One part for two places on a spraying drone: eight folding propeller blades and three hand-turned latches.

- Blade: a nylon eye, 10 mm bore, 8 mm thick, between two 2 mm washers, under a wave washer with a 10.2 mm bore that gives 45 N at 0.6 mm height.
- Latch: a nylon hub 12 mm high, its bore tapering from 10.25 to 10.0 mm, under the same wave washer.
- An M5 screw runs through the stack and clamps a plate or washer down on this part. It must be tight, about 5 kN at the blades and less at the latches, while blade or latch still turns by hand.
- In flight a blade pulls outward with an estimated 2.5 kN.
- Wet, with crop chemicals. 33,000 a year.

The screw's force must bypass the nylon, so the sleeve is as long as the stack at the wave washer's working height: 2 + 8 + 2 + 0.6 = 12.6 mm. The latch's 12 + 0.6 comes to the same, and one part serves both.

Friction then comes from the wave washer's 45 N and not from how hard somebody tightens the screw.

The outside is 9.8 mm, 0.2 mm loose in the blade's eye; the bore is 5.1 mm, close on the screw. The blade's pull spreads over 8 x 9.8 = 78 mm², or 32 MPa. At the chamfered ends 46 mm² carry the screw's 5 kN at about 109 MPa.

The sleeve is turned from stainless steel 316 bar. Brass turns faster, which matters at 33,000 a year, and nylon runs on it without grease. But it does not suit the crop chemicals: many sprays and liquid fertilisers carry ammonium salts, and ammonia can crack brass that is under stress. A cracked sleeve lets a blade's screw go slack. The steel yields only at some 200 MPa, well above the 109 MPa at the ends, and nylon runs on it without grease too.

The part in build123d (millimetres):

```python
"""Blade sleeve, turned from stainless steel 316."""

from functools import cache
from build123d import *

WAVE_GAP = 0.6
HUB_TOP = 54.5
BLADE_ROOT = 8
BLADE_EYE = 10
BLADE_WASHER = 2
ADD = Mode.ADD
PLATE_Z = HUB_TOP + 2 * BLADE_WASHER + BLADE_ROOT + WAVE_GAP


def turned(profile, plane=Plane.XY, mode=ADD):
    """Revolves (radius, height) points about the plane's normal."""
    with BuildSketch(Plane(plane.origin, plane.x_dir, -plane.y_dir)) as section:
        Polygon(*profile, align=None)
    revolve(section.sketch, Axis(plane.origin, plane.z_dir), mode=mode)


def sleeve(d, bore, length, edge=0.3):
    with BuildPart() as part:
        turned([(bore / 2, 0), (d / 2 - edge, 0), (d / 2, edge), (d / 2, length - edge), (d / 2 - edge, length), (bore / 2, length)])
    return part.part


BLADE_SLEEVE = (BLADE_EYE - 0.2, 5.1, PLATE_Z - HUB_TOP)  # the screw clamps it; the wave washer's 45 N leave 0.2 N m of friction


@cache
def make_blade_sleeve():
    return sleeve(*BLADE_SLEEVE)


result = make_blade_sleeve()
```
